The hood of a laboratory instrument frames its flat side panels at front and top only; this trim continues the frame along the bottom and back. It lies on the panel's outer face, which is 4 mm inside the hood's rim. From the axis of the hood's round front, the panel ends 181 mm below and 275 mm behind, its top is at 204 mm, and its lower front edge slopes at 45°, tangent to a 204 mm radius. Screw heads 5.7 mm across must stay reachable at (aft, up) -10, -120; 190, -112 and 215, 192 mm. It carries no load beyond wiping and knocks, and 300 are made yearly.

A step of 4 mm has to be filled along two edges. Flat ABS sheet of 4 mm does this and ends flush with the hood's rim, so no edge stands out to catch knocks. On a broad flat face it can be bonded over its whole area, with no screws of its own.

The piece is an L with both arms 45 mm wide. Its outer edge repeats the panel's outline, including the 45° slope at the front, so the two edges line up. The inner corner has a 60 mm radius.

The width leaves every screw free: the lower arm's edge is 16 mm from the nearest screw's centre, the rear arm's 15 mm. The panel can therefore be removed with the trim in place. Cutting from sheet needs no tool, and the part turns over for the other side.

The part in build123d (millimetres):

```python
"""Side border. Carries the shell's rim on along the bottom and the back of a side."""

from build123d import *

HEIGHT = 475
BACK = 265
HEM = 39
HOOD_R = 255
BAND_R = 205
RUN_OUT = 45
CY, CZ = HOOD_R - BACK, HEIGHT - HOOD_R
BORDER_T = 4
BORDER_W = 45
BORDER_R = 60


def opening(xs, ys, corner, mode=Mode.SUBTRACT):
    with Locations((sum(xs) / 2, sum(ys) / 2)):
        RectangleRounded(xs[1] - xs[0], ys[1] - ys[0], corner, mode=mode)


def side_outline(radius, bottom, back):
    """The D of the shell's side, about the hood's axis."""
    with BuildSketch() as side:
        Circle(radius)
        Rectangle(radius, radius, align=(Align.MAX, Align.MAX), rotation=RUN_OUT)
        Rectangle(back - CY, 2 * radius, align=(Align.MIN, Align.CENTER))
        split(bisect_by=Plane.XZ.offset(CZ - bottom), keep=Keep.BOTTOM)
    return side.sketch


with BuildPart() as border:
    with BuildSketch():
        add(side_outline(BAND_R - 1, HEM, BACK))
        opening((-2 * HOOD_R, BACK - CY - BORDER_W), (HEM - CZ + BORDER_W, 2 * HOOD_R), BORDER_R)
    extrude(amount=BORDER_T)

result = border.part
```
